A tray store is switched and operated at its cabinet door, which also keeps dust out.

Seen from outside, from the door's centre, in mm:
- Foam seal on the cabinet, 8 thick and 15 wide, 878 x 1,168 over its outside. The door presses on it all round.
- Three weld-on hinges on the right edge at heights -430, 0 and 430; their barrels, 14 wide, are centred at 442.
- Two quarter-turn locks at -383, ±330: barrel 19 with flats 16 apart.
- Nine 22 mm operators to IEC 60947-5-1 at height 250: x -330, then every 60 from -240 to 180. The first is the emergency stop.
- Main switch at 330, 390: 10 mm shaft, four M4 screws on a 48 square.
- Operators mustn't turn in the door, and it mustn't flex when the stop is struck.
- Six a year.

A flat sheet would flex and has no edge to press into the foam. I make the door a shallow pan, 870 x 1,160 mm and 22 mm deep, from 2 mm DC01 cut by laser and bent on four sides. The flanges stiffen it, and their edges meet the seal 4 mm inside its outer border. The width also puts the door's edge at 435 mm, right against the hinge barrels.

The bends need reliefs at the corners. These are welded shut and dressed, so that the sealing edge has no gaps.

All openings are cut with the outline. The nine operator holes are 22.3 mm with a 3.2 mm notch at the top, which keeps an operator from turning. The lock holes are 19.3 mm with flats 16.3 mm apart, for the same reason. The main switch gets a 12 mm hole for its shaft and four of 4.5 mm for its screws.

CAD program (FreeCAD, mm):

```python
"""Door. A shallow pan, its face on z = 0 and its flanges toward -z."""

import math

import FreeCAD as App
import Part
from FreeCAD import Vector

CLEARANCE = {4: 4.5, 5: 5.5, 8: 9, 10: 11, 12: 13.5}
SKIN = 2
DOOR_W = 870
DOOR_H = 1160
DOOR_D = 22
ISOLATOR_AT = (330, 390)
LOCKS = [(-383, -330), (-383, 330)]
LOCK_D = 19
LOCK_FLAT = 16
BUTTON_HOLE, NOTCH_W, NOTCH_TOP = 22.3, 3.2, 12.95  # IEC 60947-5-1, 22 mm, with the notch that keeps an operator from turning
OPERATOR_X, OPERATOR_Y = (-330, *range(-240, 181, 60)), 250
ISOLATOR_HOLE = 12
ISOLATOR_SCREWS = [(x, y) for x in (-24, 24) for y in (-24, 24)]


def line(a, b):
    return Part.LineSegment(a, b).toShape()


def arc(a, b, c):
    return Part.Arc(a, b, c).toShape()


def bent_section(span, depth, thickness):
    """A U of sheet in the XZ plane, open toward -z; the inside radius is one thickness."""
    u, t, r = span / 2, thickness, 2 * thickness
    outer_mid = r - r * math.sqrt(0.5)
    inner_mid = r - t * math.sqrt(0.5)
    p = [Vector(x, 0, z) for x, z in (
        (-u, -depth), (-u, -r), (-u + outer_mid, -outer_mid), (-u + r, 0),
        (u - r, 0), (u - outer_mid, -outer_mid), (u, -r), (u, -depth),
        (u - t, -depth), (u - t, -r), (u - inner_mid, -inner_mid), (u - r, -t),
        (-u + r, -t), (-u + inner_mid, -inner_mid), (-u + t, -r), (-u + t, -depth),
    )]
    edges = []
    for i in (0, 8):
        edges += [
            line(p[i], p[i + 1]),
            arc(p[i + 1], p[i + 2], p[i + 3]),
            line(p[i + 3], p[i + 4]),
            arc(p[i + 4], p[i + 5], p[i + 6]),
            line(p[i + 6], p[i + 7]),
            line(p[i + 7], p[(i + 8) % 16]),
        ]
    return Part.Face(Part.Wire(edges))


# Hole tools start below the skin and end above it
TOOL_Z, TOOL_H = -2 * SKIN, 3 * SKIN


def round_hole(diameter, x, y):
    return Part.makeCylinder(diameter / 2, TOOL_H, Vector(x, y, TOOL_Z))


def operator_hole():
    r, w = BUTTON_HOLE / 2, NOTCH_W / 2
    y = math.sqrt(r**2 - w**2)
    a, b = Vector(w, y, TOOL_Z), Vector(-w, y, TOOL_Z)
    c, d = Vector(-w, NOTCH_TOP, TOOL_Z), Vector(w, NOTCH_TOP, TOOL_Z)
    wire = Part.Wire([arc(a, Vector(0, -r, TOOL_Z), b), line(b, c), line(c, d), line(d, a)])
    return Part.Face(wire).extrude(Vector(0, 0, TOOL_H))


def lock_hole():
    r, y = (LOCK_D + 0.3) / 2, (LOCK_FLAT + 0.3) / 2  # two flats keep a lock from turning
    x = math.sqrt(r**2 - y**2)
    a, b = Vector(x, -y, TOOL_Z), Vector(x, y, TOOL_Z)
    c, d = Vector(-x, y, TOOL_Z), Vector(-x, -y, TOOL_Z)
    wire = Part.Wire([
        arc(a, Vector(r, 0, TOOL_Z), b),
        line(b, c),
        arc(c, Vector(-r, 0, TOOL_Z), d),
        line(d, a),
    ])
    return Part.Face(wire).extrude(Vector(0, 0, TOOL_H))


# the reliefs at the four corners are welded shut and dressed when the hinges go on, so that the sealing edge runs all round
channels = []
for angle, span, length in ((0, DOOR_W, DOOR_H), (90, DOOR_H, DOOR_W)):
    half = length / 2 - 2 * SKIN
    channel = bent_section(span, DOOR_D, SKIN).extrude(Vector(0, 2 * half, 0))
    channel.translate(Vector(0, -half, 0))
    channel.rotate(Vector(0, 0, 0), Vector(0, 0, 1), angle)
    channels.append(channel)
door = channels[0].fuse(channels[1]).removeSplitter()

holes = [operator_hole().translated(Vector(x, OPERATOR_Y, 0)) for x in OPERATOR_X]
holes.append(round_hole(ISOLATOR_HOLE, *ISOLATOR_AT))
for x, y in ISOLATOR_SCREWS:
    holes.append(round_hole(CLEARANCE[4], ISOLATOR_AT[0] + x, ISOLATOR_AT[1] + y))
holes += [lock_hole().translated(Vector(x, y, 0)) for x, y in LOCKS]

result = door.cut(holes)
Part.show(result)
```
